- Upper shelf of a two-storey bench gripper, indoors; 50 a year. Room: 260 x 115 mm.
- Datum: servo output axis at x = y = 0. The shelf runs toward −x.
- M4-tapped posts. Above: (0, 40), (±34.6, −20). Below: (0, 40), (34.6, −20), (−170, 0).
- Servo, 1 N m: case 24.6 mm wide, y −33.2 to 12, reaching 3.8 mm below its tabs. M2.5 screws at (±15, 4.5), (±15, −12.5), (±8.5, −35.8), with slight freedom to align. Plug from below at (−14.3, −23).
- Display board on top: x −147 to −56, y −40 to 2.5; M3 screws at (−126.2, −11.5), (−77.2, −11.5). Sockets hang 4.8 mm below it, x −125 to −78, y −5 to 2, plugged toward +y. Pin tails, up to 1.6 mm: round (−92, −17) and along y = −33.5.
- Snap-in switch, body 18.7 x 12.7 mm, at (−43.3, 27); grips a 2 mm panel.
- Fifteen 1.15 mm wires pass underneath.

Nearly everything here is a pocket at its own depth, so one thick plate milled from both faces suits fifty a year better than a thin plate with brackets. I choose 8 mm ABS sheet, 230 x 100 mm with half-round ends.

The servo hangs on its tabs. Its pocket is 4.1 mm deep for a 3.8 mm case, so the case never touches bottom, and 0.2 mm wider on each side. The 2.9 mm screw holes let it shift before tightening, and their heads sink into the underside.

Where posts stand above and below, a plain 4.5 mm hole passes a stud. The two single posts get counterbores, one from each face.

A 52 x 22 mm window takes the board's sockets and leaves room to plug them. Pockets 3 mm deep clear the pin tails. At the switch the plate is thinned to 2 mm from below, and drilled corners let its square body in. Wire channels 5.5 mm deep leave 2.5 mm above them.

The model, in build123d:

```python
"""Upper deck."""

import math
from build123d import *

def polar(length, angle, origin=(0, 0)):
    return (origin[0] + length * math.cos(math.radians(angle)), origin[1] + length * math.sin(math.radians(angle)))


DECK_T, DECK_W, DECK_SPAN = 8, 100, 130
POST_L = 76.2
UPPER_Z = DECK_T + POST_L
DECK_TOP = UPPER_Z + DECK_T
POST_R = 40
REAR_POST, NEAR_POST, RIGHT_POST = (polar(POST_R, angle) for angle in (90, 210, 330))
END_POST = (-DECK_SPAN - POST_R, 0)
STACKED_POSTS = [REAR_POST, RIGHT_POST]
M4_CLEAR, M4_BORE, M4_SINK = 4.5, 8, 4.3
SERVO_AZIMUTH = 270
SERVO_X = (-12, 33.2)
SERVO_W = 24.6
TAB_SIDE_HOLES = [(x, y) for x in (-4.5, 12.5, 29.5) for y in (-15, 15)]  # MX-28 mounting pattern
TAB_END_HOLES = [(35.8, y) for y in (-8.5, 8.5)]
SERVO_SCREWS = TAB_SIDE_HOLES[:4] + TAB_END_HOLES
M25_CLEAR, M25_BORE, M25_SINK = 2.9, 5, 2.8
SERVO_PORT = (23, -14.3)
HEADER_PITCH = 2.54
DISPLAY_AT = (-101.7, -33.5)
LCD_PINS, LAMP_PINS = [(-33 + k * HEADER_PITCH, 0) for k in range(4)], [(33 - k * HEADER_PITCH, 0) for k in (1, 0)]
BAY_SCREWS = [(x, 22) for x in (-24.5, 24.5)]
ENCODER_AT = (9.7, 16.5)
SWITCH_AT = (-43.3, 27)
SWITCH_CUTOUT, SWITCH_RELIEF, SWITCH_PANEL = (19, 13), (25, 17), 2
CORNER_DRILL, CORNER_INSET = 3, 1  # drilled corners under the bezel let the square body in
SWITCH_CORNERS = [(SWITCH_AT[0] + u * (SWITCH_CUTOUT[0] / 2 - CORNER_INSET), SWITCH_AT[1] + v * (SWITCH_CUTOUT[1] / 2 - CORNER_INSET)) for u in (-1, 1) for v in (-1, 1)]
POCKET_R = 1.6
SERVO_POCKET = ((0, -sum(SERVO_X) / 2), (SERVO_W + 0.4, SERVO_X[1] - SERVO_X[0] + 0.4))
SERVO_POCKET_DEPTH = 4.1
SERVO_WINDOW = (SERVO_POCKET[0], (20, 40))
PLUG_WINDOW = ((SERVO_PORT[1] + 2, -SERVO_PORT[0]), (11, 12))
SOCKET_WINDOW = ((DISPLAY_AT[0] + 1, DISPLAY_AT[1] + 38), (52, 22))
ENCODER_POCKET, ENCODER_POCKET_DEPTH = ((DISPLAY_AT[0] + ENCODER_AT[0] - 3, DISPLAY_AT[1] + ENCODER_AT[1]), (14, 17)), 3
LCD_POCKETS = [((DISPLAY_AT[0] + (pins[0][0] + pins[-1][0]) / 2, DISPLAY_AT[1]), (len(pins) * HEADER_PITCH + 3, 5)) for pins in (LCD_PINS, LAMP_PINS)]
CHANNEL_DEPTH, CHANNEL_W, LOOM_Y, LOOM_X, SERVO_LEAD_Y, SERVO_LEAD_X = 5.5, 4.4, 45.6, 3.2, 11, -24
CHANNELS = [  # corner to corner
    ((-124, 10), (-93, LOOM_Y + CHANNEL_W / 2)),
    ((-124, LOOM_Y - CHANNEL_W / 2), (LOOM_X + 3.5, LOOM_Y + CHANNEL_W / 2)),
    ((-80, SERVO_LEAD_Y - 3), (SERVO_LEAD_X + 4, SERVO_LEAD_Y + 4.5)),
    ((SERVO_LEAD_X - 4, -SERVO_PORT[0] - 4), (SERVO_LEAD_X + 4, SERVO_LEAD_Y + 4.5)),
    ((SERVO_LEAD_X - 4, -SERVO_PORT[0] - 4), (SERVO_PORT[1], -SERVO_PORT[0] + 4)),
]
SERVO = Pos(0, 0, DECK_TOP) * Rot(0, 0, SERVO_AZIMUTH)
DISPLAY = Pos(*DISPLAY_AT, DECK_TOP)
FLIP = Rot(180, 0, 0)


def at(place, *point):
    """A point of a placed piece, in the product's frame."""
    return list((place * Pos(*point)).position)


def on_deck(place, points):
    return [tuple(at(place, x, y, 0)[:2]) for x, y in points]


SERVO_SCREW_HOLES = on_deck(SERVO, SERVO_SCREWS)
BAY_SCREW_HOLES = on_deck(DISPLAY, BAY_SCREWS)


def deck_outline():
    with BuildSketch() as outline:
        with Locations((-DECK_SPAN / 2, 0)):
            SlotCenterToCenter(DECK_SPAN, DECK_W)
    return outline.sketch


def between(low, high):
    return tuple((a + b) / 2 for a, b in zip(low, high)), tuple(b - a for a, b in zip(low, high))


def pockets(*boxes):
    with BuildSketch() as outline:
        for middle, size in boxes:
            with Locations(middle):
                RectangleRounded(*size, POCKET_R)
    return outline.sketch


with BuildPart() as deck:
    extrude(deck_outline(), amount=DECK_T)
    top = Plane.XY.offset(DECK_T)
    extrude(top * pockets(SERVO_POCKET), amount=-SERVO_POCKET_DEPTH, mode=Mode.SUBTRACT)
    extrude(top * pockets(ENCODER_POCKET, *LCD_POCKETS), amount=-ENCODER_POCKET_DEPTH, mode=Mode.SUBTRACT)
    extrude(pockets(SERVO_WINDOW, PLUG_WINDOW, SOCKET_WINDOW, (SWITCH_AT, SWITCH_CUTOUT)), amount=DECK_T, mode=Mode.SUBTRACT)
    extrude(pockets((SWITCH_AT, SWITCH_RELIEF)), amount=DECK_T - SWITCH_PANEL, mode=Mode.SUBTRACT)
    extrude(pockets(*[between(*corners) for corners in CHANNELS]), amount=CHANNEL_DEPTH, mode=Mode.SUBTRACT)
    with Locations(Pos(*NEAR_POST, 0) * FLIP, Pos(*END_POST, DECK_T)):
        CounterBoreHole(M4_CLEAR / 2, M4_BORE / 2, M4_SINK)
    with Locations(*STACKED_POSTS):
        Hole(M4_CLEAR / 2)
    with Locations(*[Pos(x, y, 0) * FLIP for x, y in SERVO_SCREW_HOLES]):
        CounterBoreHole(M25_CLEAR / 2, M25_BORE / 2, M25_SINK)
    with Locations(*SWITCH_CORNERS):
        Hole(CORNER_DRILL / 2)
    with Locations(*BAY_SCREW_HOLES):
        Hole(3 / 2)

result = deck.part
```
